Extension springs run between the leg links of a small walking robot to take up play in its gears. Design the anchor that holds one spring end beside a link.

1. It stands on the link's flat side, the datum, over an M2.5 thread 4 mm deep.
2. The spring is 8 mm across, of 0.7 mm stainless wire with a hooked end. Its centreline runs 4.2 mm from the datum, to clear the link.
3. The pull is 5.4 N, parallel to the link's side, and is greatest when the leg is straight.
4. The hook swivels as the leg bends through 60°, and must neither walk off nor wear through its seat.
5. Use is indoors and dry, at 320 pieces a year.

A hook that swivels under load at every step would cut into plastic or soft metal, so I turn the post from 303 stainless.

It is a 5.5 mm sleeve with a groove centred 4.2 mm from the link. The groove is 1.2 mm wide, which lets the 0.7 mm wire turn freely. It is 0.85 mm deep, so the wire lies below the rims and cannot walk off. Under it, 0.6 mm of metal remains round the 2.6 mm bore.

A 6 mm length leaves a solid collar outside the groove. It also lets a 10 mm M2.5 screw fill the 4 mm thread. The spring's moment is only 5.4 × 4.2 = 23 N mm, which about 8 N of screw tension holds on the 5.5 mm base.

CAD program (build123d, mm):

```python
"""Spring post."""

from functools import cache
from build123d import *

PUSH_PLAY = 0.2
SERVO_H = 40.0
LINK_WALL = 1.6
SOCKET_W = SERVO_H + 2 * PUSH_PLAY
LINK_W = SOCKET_W + 2 * LINK_WALL
POST_D = 5.5
POST_L = 6.0
POST_BORE = 2.6
POST_GROOVE_D, POST_GROOVE_W, EDGE_BREAK = 3.8, 1.2, 0.2
SPRING_OUT = 26.0


def turned(profile):
    """The half section of a round piece, from (radius, z) corners."""
    with BuildSketch(Plane.XZ) as section:
        with BuildLine():
            Polyline(*profile, close=True)
        make_face()
    return section.sketch


@cache
def make_spring_post():
    """A grooved sleeve for a spring's hook, screwed to the link's side at z = 0."""
    r, bore, neck, c = POST_D / 2, POST_BORE / 2, POST_GROOVE_D / 2, EDGE_BREAK
    z0, z1 = (SPRING_OUT - LINK_W / 2 + s * POST_GROOVE_W / 2 for s in (-1, 1))
    with BuildPart() as post:
        revolve(turned([(bore, 0), (r, 0), (r, z0), (neck, z0), (neck, z1), (r, z1), (r, POST_L - c), (r - c, POST_L), (bore, POST_L)]), Axis.Z)
    return post.part


result = make_spring_post()
```
